We need the tapered end of a glider drone's left wing, 60 a year. It joins a straight panel to a winglet.

Take the root's leading edge as the datum. The root section has 250 mm chord, 13% thickness and 8.8% camber. The winglet's root has the same proportions at 76 mm chord, and sits 335 mm out, 199 mm aft and 18 mm up. Its tenon, 49 mm long and about 7.8 mm thick, starts 5 mm behind its leading edge, reaches 18 mm in and leans 7 mm forward.

Two tubes enter from the root: 16 mm across, 58 mm aft and 19.5 up, reaching 18 mm in; and 10 mm across, 151 aft and 18.6 up, reaching 128 mm in. A strap screw, M3, sits 87 mm aft, 38.6 up and 7 mm out.

The worst load is a ground strike: 30 N upward on the winglet, 140 mm beyond the panel's end.

The strike sets the structure. Where the longer tube ends, it bends the panel with 30 N × 347 mm = 10.4 N m, and from there outward the shell is alone. It also presses the upper skin together, and a thin skin buckles before it breaks.

Powder-printed PA12 allows thickness where it's needed. The skin is 0.86 mm, with 0.2 mm more on top over the middle of the chord. Two 0.8 mm webs run the length at 46% and 65% of the chord, and four inner ribs cut the skin into short fields. Holes in webs and ribs let the powder out.

Both tube sockets are 4 mm deeper than the tubes reach, so the seam closes before a tube touches bottom. Struts in the root rib pass twist to the tubes. At the tip, a closed socket follows the tenon's forward lean with 0.1 mm all round for glue.

The part in CadQuery (millimetres):

```python
"""Left tip panel."""

import math
import cadquery as cq

SKIN = 0.8
SWEPT_SKIN = 0.86
SLIDE, BOND, LEAD_IN = 0.3, 0.2, 0.5  # play on a diameter, sliding and glued; chamfer at a hole's mouth
EDGE = 1.0  # thickness of trailing edges
INSERT_D = 4.0  # the hole for an M3 heat-set insert, whose knurl is 4.6
CHORD, THICK, CAMBER, CAMBER_AT = 250, 0.13, 0.088, 0.35
PANEL = 315
TIP_SPAN, TIP_CHORD, TIP_SWEEP, TIP_RISE = 335, 76, 199, 18
TENON, TENON_WAY, TENON_WALL = (5, 54), (7, 18), 1.2  # the winglet's tenon: from and to on the chord; forward and inward
SEAM, END_RIB, RIB, TIP_RIB = 0.5, 1.6, 0.8, 1.0
TIP_RIBS = (62, 124, 194, 264)
TIP_WEBS, TIP_WEB_HOLES, TIP_WEB_HOLE = (0.46, 0.65), 3, 0.6  # two webs along the tip panel, at these parts of the chord; holes in a bay, and their part of the depth
TIP_ROOF, ROOF_SPREAD = 0.2, [(0, 0), (0.15, 0), (0.35, 1), (0.7, 1), (0.9, 0), (1, 0)]  # its upper skin is so much thicker, over this part of the chord
TIP_WINDOWS = [[(0.05, 0.17), (0.3, 0.54), (0.68, 0.82)], [(0.06, 0.42)], [(0.06, 0.32)], [(0.08, 0.42)], [(0.1, 0.42)]]  # in its ribs, from the root
STRUT_KNEES, STRUT_W = (70, 89, 108, 141), 4  # struts across the end ribs' middle windows pass the wing's twist from panel to spars
MAIN_SPAR_X, MAIN_SPAR_D, MAIN_SPAR_L = -58, 16, 960
REAR_SPAR_X, REAR_SPAR_D, REAR_SPAR_L = -151, 10, 1070
SPAR_START, SPAR_SPARE = 3, 4  # the sockets in the tip panel are so much deeper than the spars reach
COLLAR_WALL = 1.2
COLLAR_L = 2.5
END_COLLAR_L = 8
FUNNEL, FUNNEL_L = 2, 3  # leads a spar into each hidden collar
STRAP_X = -87
STRAP_Z = 38.6
STRAP_PITCH = 14


def cos(degrees):
    return math.cos(math.radians(degrees))


def turned(profile, x, z):
    """A profile of radius and y, turned about a line along the span."""
    return cq.Workplane("XY").polyline(profile).close().revolve(360, (0, 0, 0), (0, 1, 0)).translate((x, 0, z))


def between(rows, x):
    """The row at x, on curves that pass through the given rows and never overshoot them."""
    rates = [[(v - u) / (b[0] - a[0]) for u, v in zip(a, b)] for a, b in zip(rows, rows[1:])]
    slopes = [rates[0], *([2 * p * q / (p + q) if p * q > 0 else 0 for p, q in zip(a, b)] for a, b in zip(rates, rates[1:])), rates[-1]]
    k = min(max(sum(r[0] <= x for r in rows) - 1, 0), len(rows) - 2)
    h = rows[k + 1][0] - rows[k][0]
    t = (x - rows[k][0]) / h
    return [(1 + 2 * t) * (1 - t) ** 2 * a + t * (1 - t) ** 2 * h * p + t * t * (3 - 2 * t) * b + t * t * (t - 1) * h * q
            for a, b, p, q in zip(rows[k], rows[k + 1], slopes[k], slopes[k + 1])]


def depth(at, chord):
    """Half the thickness of a NACA four-digit section, so far behind its nose."""
    f = at / chord
    return 5 * THICK * chord * (0.2969 * f ** 0.5 - 0.126 * f - 0.3516 * f ** 2 + 0.2843 * f ** 3 - 0.1036 * f ** 4) + EDGE / 2 * f


def foil_point(at, side=0, chord=CHORD, wall=0.0):
    """A point on the upper (1) or lower (-1) face of a section, or on its camber line (0)."""
    f = at / chord
    run = CAMBER_AT if f < CAMBER_AT else 1 - CAMBER_AT
    slope = math.atan(2 * CAMBER * (CAMBER_AT - f) / run ** 2)
    h = depth(at, chord)
    h = side * (h - wall * math.hypot(1, (depth(at + 0.01, chord) - h) / 0.01))
    return -at + h * math.sin(slope), CAMBER * chord * (1 - ((f - CAMBER_AT) / run) ** 2) + h * math.cos(slope)


def upright(points):
    """Points of a section, in the plane of a rib."""
    return [cq.Vector(x, 0, z) for x, z in points]


def curve(points):
    return cq.Edge.makeSpline(points, parameters=list(range(len(points))))


def foil(chord):
    """The outline of a wing section, its nose at the origin."""
    points = upright(foil_point(chord * (1 - cos(k * 9)) / (1 - cos(14 * 9)), 1 if k > 0 else -1, chord) for k in range(-14, 15))
    return cq.Wire.assembleEdges([curve(points), cq.Edge.makeLine(points[-1], points[0])])


def foil_room(chord, wall, front, rear, roof=0.0):
    """The room in a wing section, between two distances from its nose; roof thickens the upper skin."""
    places = [(front ** 0.5 + (rear ** 0.5 - front ** 0.5) * k / 10) ** 2 for k in range(11)]
    upper = upright(foil_point(at, 1, chord, wall + roof * between(ROOF_SPREAD, at / chord)[1]) for at in places)
    lower = upright(foil_point(at, -1, chord, wall) for at in places)
    return cq.Wire.assembleEdges([
        curve(lower),
        cq.Edge.makeLine(lower[-1], upper[-1]),
        curve(upper[::-1]),
        cq.Edge.makeLine(upper[0], lower[0]),
    ])


def camber_z(x):
    return foil_point(-x)[1]


def spar_rod(x, d, y0, y1):
    return cq.Workplane("XZ", origin=(x, y0, camber_z(x))).circle(d / 2).extrude(y0 - y1)


def spar_bore(x, d, floor):
    """A hole from the root, with a lead-in at its mouth."""
    r = d / 2
    return turned([(0, -1), (r + LEAD_IN, -1), (r + LEAD_IN, 0), (r, LEAD_IN), (r, floor), (0, floor)], x, camber_z(x))


def spar_collar(x, d, y0, y1):
    return spar_rod(x, d + SLIDE + 2 * COLLAR_WALL, y0, y1)


def spar_funnel(x, d, end):
    """The blank of a ring that ends at this y, and leads a spar from the root into its bore."""
    r, rim, mouth = d / 2, d / 2 + FUNNEL + SKIN, end - FUNNEL_L
    return turned([(0, mouth + FUNNEL), (r, mouth + FUNNEL), (r + FUNNEL, mouth), (rim, mouth), (rim, end), (0, end)], x, camber_z(x))


def struts():
    """A zigzag from skin to skin, between the spars."""
    knees = [foil_point(at, 1 if k % 2 else -1, wall=STRUT_W / 2) for k, at in enumerate(STRUT_KNEES)]
    zigzag = cq.Sketch()
    for (x0, z0), (x1, z1) in zip(knees, knees[1:]):
        angle = math.degrees(math.atan2(z1 - z0, x1 - x0))
        zigzag = zigzag.push([((x0 + x1) / 2, (z0 + z1) / 2)]).slot(math.hypot(x1 - x0, z1 - z0), STRUT_W, angle).reset()
    return cq.Workplane("XZ", origin=(0, END_RIB, 0)).placeSketch(zigzag.clean()).extrude(2 * END_RIB)


def tip_place(y):
    """The leading edge of the tip panel's rib so far out, and its chord."""
    f = y / TIP_SPAN
    return cq.Vector(-TIP_SWEEP * f, y, TIP_RISE * f), CHORD + (TIP_CHORD - CHORD) * f


def tenon_socket():
    """The socket for the winglet's tenon, in the tip panel's end."""
    (front, rear), (forward, long) = TENON, TENON_WAY
    grow = BOND / 2
    room = foil_room(TIP_CHORD, TENON_WALL - grow, front - grow, rear + grow)
    places = [(-TIP_SWEEP + forward * y / long, TIP_SPAN - y, TIP_RISE) for y in (0, long + 0.5)]
    return cq.Solid.makeLoft([room.translate(cq.Vector(*place)) for place in places], True)


def tip_web(f, walls):
    """A web from skin to skin at this part of the chord, with round holes for the powder between the ribs."""
    def middle(y):
        nose, chord = tip_place(y)
        x, z = foil_point(f * chord, 0, chord)
        return nose + cq.Vector(x, 0, z), 2 * depth(f * chord, chord)

    (root, _), (end, _) = middle(0), middle(TIP_SPAN)
    places = [a + (b - a) * (k + 0.5) / TIP_WEB_HOLES for a, b in zip(walls, walls[1:]) for k in range(TIP_WEB_HOLES)]
    way = end - root
    plane = cq.Plane(origin=root, xDir=way, normal=way.cross(cq.Vector(0, 0, 1)))
    web = cq.Workplane(plane).workplane(offset=-RIB / 2).moveTo(way.Length / 2, 0).rect(way.Length, 60)
    for at, deep in map(middle, places):
        web = web.moveTo((at - root).Length, 0).circle(min(TIP_WEB_HOLE * deep, 14) / 2)
    return web.extrude(RIB)


def cell(y0, y1, wall, front, rear, roof=0.0):
    """The room between two ribs; front and rear are functions of the chord."""
    rooms = []
    for y in (y0, y1):
        nose, chord = tip_place(y)
        rooms.append(foil_room(chord, wall, front(chord), rear(chord), roof).translate(nose))
    return cq.Solid.makeLoft(rooms, True)


def make_inside(main_end, rear_end):
    walls = [END_RIB - TIP_RIB / 2, *TIP_RIBS, TIP_SPAN - TENON_WAY[1] - 1.5]
    inside = cq.Workplane("XY")
    for a, b in zip(walls, walls[1:]):
        inside = inside.union(cell(a + TIP_RIB / 2, b - TIP_RIB / 2, SWEPT_SKIN, lambda c: 2.5, lambda c: c - 10, TIP_ROOF))

    spar_way = spar_rod(REAR_SPAR_X, REAR_SPAR_D + 2, TIP_RIBS[0], TIP_RIBS[1])  # the rear spar crosses the front web
    inside = inside.cut(tip_web(TIP_WEBS[0], walls).cut(spar_way)).cut(tip_web(TIP_WEBS[1], walls))

    for y, windows in zip((0, *TIP_RIBS), TIP_WINDOWS):
        for front, rear in windows:
            inside = inside.union(cell(y - 2, y + 2, 3.2, lambda c: front * c, lambda c: rear * c))
    inside = inside.cut(struts())

    inside = inside.cut(spar_collar(MAIN_SPAR_X, MAIN_SPAR_D, 0, main_end + 1.5))
    collars = [(0, END_COLLAR_L), (TIP_RIBS[0], TIP_RIBS[0] + COLLAR_L), (rear_end - SPAR_SPARE - END_COLLAR_L, rear_end + 1.5)]
    for start, end in collars:
        inside = inside.cut(spar_collar(REAR_SPAR_X, REAR_SPAR_D, start, end))
    for start, _ in collars[1:]:
        inside = inside.cut(spar_funnel(REAR_SPAR_X, REAR_SPAR_D, start))
    return inside


def make_left_tip_panel():
    main_end, rear_end = (SPAR_START + length - 3 * PANEL + SPAR_SPARE for length in (MAIN_SPAR_L, REAR_SPAR_L))
    sections = [foil(chord).translate(nose) for nose, chord in map(tip_place, (0, TIP_SPAN))]

    # The pad and boss under one end of a wing strap
    strap_boss = (
        cq.Workplane("XY", origin=(STRAP_X, SEAM, STRAP_Z - 7))
        .box(9, STRAP_PITCH / 2 + 4.5 - SEAM, 7, centered=(True, False, False))
    )
    strap_hole = cq.Workplane("XY", origin=(STRAP_X, STRAP_PITCH / 2, STRAP_Z)).circle(INSERT_D / 2).extrude(-5.5)

    return (
        cq.Workplane(obj=cq.Solid.makeLoft(sections, True))
        .cut(make_inside(main_end, rear_end))
        .union(strap_boss)
        .cut(strap_hole)
        .cut(spar_bore(MAIN_SPAR_X, MAIN_SPAR_D + SLIDE, main_end))
        .cut(spar_bore(REAR_SPAR_X, REAR_SPAR_D + SLIDE, rear_end))
        .cut(tenon_socket())
    )


result = make_left_tip_panel()
```
